- Job: close the top of a model crane's power-pack box, let hoses and leads out, and hold the top of a removable back panel.
- Datum: centre of the box's top face; x across, y to the back.
- Box: 66 mm wide and 76 mm long outside. It stands on side walls 1 mm thick.
- Above: two rails 8 mm wide, centred at x ±29. Four M3 screws with 5.5 mm washers come up from inside at x ±29, y −12 and 28, and clamp cover and rails to the crane.
- Back panel: 1 mm thick, outer face at y 38. Its two M2.5 screws sit at x ±21.5, 6.5 mm below the top, and are undone for service.
- Hoses and leads rise within x ±23.7, y −3 to 31.5, an area with corners rounded to 3 mm.
- Indoor use, some oil. 100 a year.

The cover is squeezed between washers and rails, so it needs little stiffness of its own. Sheet steel of 1 mm, laser-cut with one bend, does the job without a form tool, and it takes pressed-in nuts.

The flat part is 66 mm wide and rests on both side walls. At the back a flange turns down 11.5 mm. It is 63 mm wide, to drop between walls 64 mm apart, and its outer face lies at y 37, so the 1 mm panel finishes flush at 38.

Two 4.2 mm holes in the flange take M2.5 clinch nuts, because 1 mm of sheet holds too few threads for screws that are undone often. Below each hole 2.9 mm of metal remains, which puts its centre 5 mm from the flange's edge. M2.5 clinch nuts ask for 4.8 mm. A flange of 11 mm would give only 4.5 mm, 0.3 mm short, and the edge might bulge.

The opening is 48 x 38 mm with 5 mm corners and clears the hose area all round. It ends 2 mm before the bend. The four rail holes are 3.4 mm for M3.

The model, in build123d:

```python
"""Box cover. The top, at z = 0, with a flange for the back panel."""

import math
from build123d import *

CLEAR = {1.6: 1.8, 2: 2.2, 2.5: 2.7, 3: 3.4}
CLINCH_HOLE = 4.2
HUB_Z = 20
HUB_T = 8
POST_H = 16
BOX_W, BOX_D, BOX_H, BOX_T = 66, 76, 67, 1
BOX_Z = HUB_Z + HUB_T + POST_H
RAIL_W = 8
RAIL_X, RAIL_Z = (BOX_W - RAIL_W) / 2, BOX_Z + BOX_H
MOUNT_Y = (-12, 28)
PANEL_PLAY = 0.5
BACK_FLANGE, BACK_SCREWS = 11.5, [(x, 104.5) for x in (-21.5, 21.5)]  # the flange's depth; the panel screws' x and height above the floor, from which the box's top is RAIL_Z
HOSE_WINDOW = (0, 14, 48, 38)  # centre and size of the opening in the box's top


def outline(points):
    """A polygon; a third number rounds that corner."""
    corners = [Vector(p[0], p[1]) for p in points]
    edges, ends = [], []
    for k, p in enumerate(points):
        here = corners[k]
        back, on = (corners[k - 1] - here).normalized(), (corners[(k + 1) % len(points)] - here).normalized()
        radius, half = p[2] if len(p) > 2 else 0, math.radians(back.get_angle(on)) / 2
        ends.append((here + back * radius / math.tan(half), here + on * radius / math.tan(half)))
        if radius:
            edges.append(Edge.make_three_point_arc(ends[-1][0], here + (back + on).normalized() * (radius / math.sin(half) - radius), ends[-1][1]))
    return face_of(edges + [Edge.make_line(ends[k - 1][1], ends[k][0]) for k in range(len(ends)) if (ends[k - 1][1] - ends[k][0]).length > 1e-6])


def face_of(edges):
    face = Face(Wire.combine(edges)[0])
    return face if face.normal_at().Z > 0 else -face


def facing(point, way):
    """A place whose +Z points that way."""
    return Location(Plane(point, z_dir=way))


t, y = BOX_T, BOX_D / 2 - BOX_T
with BuildPart() as cover:
    with Locations((0, -BOX_D / 2)):
        Box(BOX_W, BOX_D - 3 * t, t, align=(Align.CENTER, Align.MIN, Align.MAX))
    extrude(Plane.YZ * outline([(0, 0), (0, -t), (y - t, -t, t), (y - t, -BACK_FLANGE), (y, -BACK_FLANGE), (y, 0, 2 * t)]), BOX_W / 2 - t - PANEL_PLAY, both=True)
    with Locations(*[facing((x, y, z - RAIL_Z), (0, 1, 0)) for x, z in BACK_SCREWS]):
        Hole(CLINCH_HOLE / 2, 2 * t)
    with BuildSketch():
        with Locations(HOSE_WINDOW[:2]):
            RectangleRounded(*HOSE_WINDOW[2:], 5)
        with Locations(*[(s * RAIL_X, y) for s in (-1, 1) for y in MOUNT_Y]):
            Circle(CLEAR[3] / 2)
    extrude(amount=-BOX_T, mode=Mode.SUBTRACT)

result = cover.part
```
